Design the mount for a cable socket on top of a steel beam that hangs under a locomotive, in rain and salt. The socket has an M25 × 1.5 thread 8 mm long, a sealing ring under its flange and a 20 mm tail that reaches 16 mm below the flange; the beam offers a 28 mm hole through its 5 mm wall, centred 18 mm from the beam's centreline, and its flat top ends 38 mm from that line. Plug and cable pull sideways with about 100 N, some 50 mm above the flange, and 24 mounts are needed a year.

The beam's wall is too thin for the socket: 5 mm holds little more than three turns of a 1.5 mm thread, and the socket has 8 mm of it. So a turned ring stands on the beam and gives 11 mm of thread within a body 12 mm high.

The body is 32 mm across. That leaves 3.5 mm of wall outside the thread, a 3 mm flat land for the sealing ring, and 4 mm of the beam's flat for a weld all round. A 27.8 mm spigot, 5 mm long, centres the ring in its hole. The thread stops above it, because its wall is only about 2 mm. The 23.5 mm bore runs right through and passes the socket's tail.

Stainless 304 is chosen because thread and sealing face must stay bare. Both ends have 0.5 mm chamfers.

The part in build123d (millimetres):

```python
"""Outer riser: the ring that carries the socket. Its origin is on the axis of the beam's 28 mm hole, level with the beam's top, and Z points up."""

from build123d import *

FINE = 1.5  # pitch of cable entry threads, EN 60423
LEAD_IN = 0.5
STUB_L, STUB_PLAY = 5, 0.2  # the spigot that centres the ring for welding: its length, and its play in the hole, on the diameter
RISER_D = 32
RISER_SPIGOT_D, RISER_TAP = 28, 11
OUTER_RISER_H = 12
SOCKET_THREAD = 25
UP, DOWN = (Align.CENTER, Align.CENTER, Align.MIN), (Align.CENTER, Align.CENTER, Align.MAX)


def hole(d, depth):
    Cylinder(d / 2, depth, align=DOWN, mode=Mode.SUBTRACT)


height = OUTER_RISER_H

with BuildPart() as riser:
    Cylinder(RISER_D / 2, height, align=UP)
    Cylinder((RISER_SPIGOT_D - STUB_PLAY) / 2, STUB_L, align=DOWN)
    chamfer(riser.edges().group_by(Axis.Z)[0] + riser.edges().group_by(Axis.Z)[-1], LEAD_IN)
    with Locations((0, 0, height)):
        hole(SOCKET_THREAD, RISER_TAP)
        hole(SOCKET_THREAD - FINE, height + STUB_L)

result = riser.part
```
